Cover for the top of a robot's lift column, under a lamp housing. Datum: column's front face, y = 0; mast plate's top, z = 0.

- Column: x ±131, y 0–178, corner radius 14; front and back panels end at z = −100 and must be overlapped.
- Side screw heads stand 2.8 mm proud at z = −28; the cover slides down past them.
- Mast plate: M5 threads at x ±90, y = 44 and 114. The lamp housing stands on this cover and shares the screws.
- A 56 mm brake at y = 70 and cables behind y = 164 must pass upward, and cooling air downward.
- An arm's shelf passes with its edge at y = −31. Its foot, radius 75, is centred at y = −100 and rises to z = −76. Keep 25 mm for fingers.
- A 54 mm wide neck runs in the column's front slot.
- 30 a year.

This is a thin box with an inward lip and a slotted front. At 30 a year I print it in PA12 powder and paint it, since the lip would lock it on a plain mould.

The finger gap allows the front face at y = −6, so the shroud stands 6 mm proud there. It is 282 × 190 × 164 mm with 3 mm walls, and overlaps the column panels by 60 mm. At its foot the lip closes to 0.5 mm at front and back. At the sides it leaves 3.5 mm, so it slides over the screw heads.

The arm's foot comes too near at the middle. A 70 mm slot, up to z = −60, opens the front there. The round foot sets its width: at the edges of a 60 mm slot it would come within √(30² + 94²) − 75 = 23.7 mm, 1.3 short of the finger gap. 70 mm gives √(35² + 94²) − 75 = 25.3 mm. The neck has 8 mm each side.

The 4 mm roof rests on the mast plate and is clamped under the lamp housing by four shared screws. A 148 × 144 mm opening lets brake, cables and air through.

The model, in build123d:

```python
"""Shroud. The model's z = 0 is its foot, the brief's z = -160; its y = 26 is the column's front face, the brief's y = 0.
SLOT_TOP, SHROUD_Z, MAST_TOP and LANTERN_Z are heights above the floor that the robot stands on."""

from build123d import *

Z = Vector(0, 0, 1)
SIDES = (1, -1)
HANGING = (Align.CENTER, Align.CENTER, Align.MAX)
CLEARANCE = {3: 3.4, 4: 4.5, 5: 5.5, 6: 6.6, 8: 9}


def facing(way, points):
    return [Plane(point, z_dir=way).location for point in points]


def plan(points, z, way=Z):
    return facing(way, [(x, y, z) for x, y in points])


def mirrored(points):
    """Each point, and its twin across x = 0."""
    return [(side * x, *rest) for x, *rest in points for side in SIDES]


def outline(points):
    """A sketch through points (x, y), or (x, y, corner radius)."""
    with BuildSketch() as sketch:
        Polygon(*[tuple(p[:2]) for p in points], align=None)
        for x, y, radius in (p for p in points if len(p) == 3):
            fillet(sketch.vertices().sort_by_distance((x, y, 0))[0], radius)
    return sketch.sketch


def symmetric(points):
    """The whole outline, from its half at +x."""
    return [*points, *[(-x, *rest) for x, *rest in reversed(points)]]


def rounded_plan(half_x, front, back, radius):
    return outline(symmetric([(half_x, front, radius), (half_x, back, radius)]))


def posts(spots, d, depth, mode=Mode.ADD):
    """Cylinders that hang from the spots, in the part that is being built."""
    with Locations(*spots):
        Cylinder(d / 2, depth, align=HANGING, mode=mode)


COLUMN_FRONT = 26
COLUMN_BACK = 204
COLUMN_Y = (COLUMN_FRONT + COLUMN_BACK) / 2
SLOT_W = 56
SLOT_TOP = 1190  # a finger's room above the shelf at its highest
TOP_X, TOP_FRONT, TOP_BACK, TOP_R, TOP_WALL, TOP_FLOOR = 141, 20, 210, 14, 3, 4
SHROUD_Z = 1090
MAST_TOP = 1250
LANTERN_Z = MAST_TOP + TOP_FLOOR
TOP_SCREWS = mirrored([(90, 70), (90, 140)])


def top_plan(inset=0):
    return rounded_plan(TOP_X - inset, TOP_FRONT + inset, TOP_BACK - inset, TOP_R - inset)


TOP_OPENING = rounded_plan(74, 60, 204, 10)  # for air and cables

height, lip = LANTERN_Z - SHROUD_Z, 6.5
with BuildPart() as shroud:
    extrude(top_plan(), amount=height, dir=Z)
    fillet(shroud.edges().group_by(Axis.Z)[0], 5)
    extrude(Pos(0, 0, lip) * top_plan(TOP_WALL), amount=height - TOP_FLOOR - lip, dir=Z, mode=Mode.SUBTRACT)
    extrude(rounded_plan(TOP_X - lip, TOP_FRONT + 5.5, TOP_BACK - 5.5, TOP_R), amount=lip, dir=Z, mode=Mode.SUBTRACT)
    extrude(Pos(0, 0, height) * TOP_OPENING, amount=TOP_FLOOR, dir=-Z, mode=Mode.SUBTRACT)
    with BuildSketch(Plane.XZ):  # the lift's slot runs on into it, wider, for a finger's room beside the arm's foot
        RectangleRounded(SLOT_W + 14, 2 * (SLOT_TOP - SHROUD_Z), 6)
    extrude(amount=-COLUMN_Y, mode=Mode.SUBTRACT)
    posts(plan(TOP_SCREWS, height), CLEARANCE[5], TOP_FLOOR, Mode.SUBTRACT)

result = shroud.part
```
